This removable cover closes the top of one side wall of an outdoor resistor cabinet and turns the corner toward the door, where the front cover lies over it. From the cabinet's middle (plus toward the door) and the floor, M6 threads stand at -444 mm at heights of 1138, 1207, 1262, 1388 and 1515 mm, straying up to 3 mm lengthwise, and one at +444 mm, 1530 mm high; the front cover's back lies at +467 mm, and its M6 screws pass 23 mm behind the side wall's seating plane at the same five heights, while the rear wall's outer face is at -469 mm. A lifting lug 30 mm wide sticks out at the middle from 1553 mm upward, the wall below ends at 1125 mm, the roof's rim hangs to 1565 mm, 31 mm outside the seating plane, and the 120 covers a year must each shed rain, stop a 12.5 mm ball and pass air through 0.009 m².

One end of this wall has to locate the sheet and the other has to forgive the frame. At the door end a single fold, 42 mm deep, goes under the front cover, and its round 7 mm holes share that cover's screws. The rear end stays flat, with slots of 12 x 7 mm that give an M6 screw 3 mm each way. A second fold there would fix the length between two corners, and a frame 3 mm out would no longer fit.

The lifting lug passes through a notch 40 mm wide that starts at 1548 mm, so it has 5 mm of room at the sides and below. The panel spans 1112 to 1576 mm, which laps the lower wall by 13 mm and the roof's rim by 11 mm.

Twenty-eight louvres open downward with mouths of 5 x 69 mm on average, together 0.0097 m². The material is 2 mm stainless 304, left bare, punched and formed on a turret press and then bent once.

CAD program (CadQuery, mm):

```python
"""Upper left panel."""

import cadquery as cq

FRAME_X = 461
LUG_W = 30
LUG_H = 45
T = 2
BEND_R = 2
HEIGHT = 1600
TOP_Z = HEIGHT - T
UPPER = (1112, 1576)  # bottom and top edges of the band
LAP, SCREW_IN, SCREW_HOLE = 42, 17, 7
SCREW_SLOT = (12, SCREW_HOLE)
UPPER_SCREWS, TOP_SCREW = [1138, 1207, 1262, 1388, 1515], 1530
LOUVRE_L, LOUVRE_W, LOUVRE_H = 78, 17, 7
SIDE_COLUMNS = [122 * (i - 3) for i in range(7)]
UPPER_SIDE_ROWS = [1205 + 102 * i for i in range(4)]


def grid(us, vs):
    return [(u, v) for u in us for v in vs]


SCREW_X = FRAME_X - SCREW_IN
LAP_SCREW_IN = SCREW_IN + 3 * T  # behind the panel's inner face

# x runs along the wall, y is the height above the floor, z points outward from the inner face.
left, right = -(FRAME_X + 4 * T), FRAME_X + 3 * T

# Sheet with the lap folded down at its right end
sheet = (
    cq.Workplane("XZ", origin=(0, UPPER[1], 0))
    .moveTo(left, 0)
    .lineTo(right - T - BEND_R, 0)
    .tangentArcPoint((right - T, -BEND_R), relative=False)
    .lineTo(right - T, T - LAP)
    .lineTo(right, T - LAP)
    .lineTo(right, -BEND_R)
    .tangentArcPoint((right - T - BEND_R, T), relative=False)
    .lineTo(left, T)
    .close()
    .extrude(UPPER[1] - UPPER[0])
)

# Screw holes and the window for the lug
slots = cq.Workplane("XY").pushPoints(grid([-SCREW_X], UPPER_SCREWS)).slot2D(*SCREW_SLOT).extrude(T)
top_hole = cq.Workplane("XY").center(SCREW_X, TOP_SCREW).circle(SCREW_HOLE / 2).extrude(T)
lap_holes = (
    cq.Workplane("YZ", origin=(right, 0, 0))
    .pushPoints(grid(UPPER_SCREWS, [-LAP_SCREW_IN]))
    .circle(SCREW_HOLE / 2)
    .extrude(3 * T, both=True)
)
window_y = TOP_Z - LUG_H - 5
window = (
    cq.Workplane("XY")
    .box(LUG_W + 10, UPPER[1] - window_y, T, centered=(True, False, False))
    .translate((0, window_y, 0))
)
sheet = sheet.cut(slots).cut(top_hole).cut(lap_holes).cut(window)

# Louvres
hood = (  # open downward
    cq.Workplane("YZ")
    .polyline([(-LOUVRE_W / 2, 0), (LOUVRE_W / 2, 0), (-LOUVRE_W / 2, LOUVRE_H)])
    .close()
    .extrude(LOUVRE_L, both=True)
    .intersect(
        cq.Workplane("XZ")
        .polyline([
            (-LOUVRE_L / 2, 0),
            (LOUVRE_L / 2, 0),
            (LOUVRE_L / 2 - LOUVRE_H, LOUVRE_H),
            (-LOUVRE_L / 2 + LOUVRE_H, LOUVRE_H),
        ])
        .close()
        .extrude(LOUVRE_W, both=True)
    )
)
hoods = (
    cq.Workplane("XY")
    .pushPoints(grid(SIDE_COLUMNS, UPPER_SIDE_ROWS))
    .eachpoint(lambda loc: hood.val().moved(loc), useLocalCoordinates=True)
)

result = sheet.union(hoods.translate((0, 0, T))).cut(hoods)
```
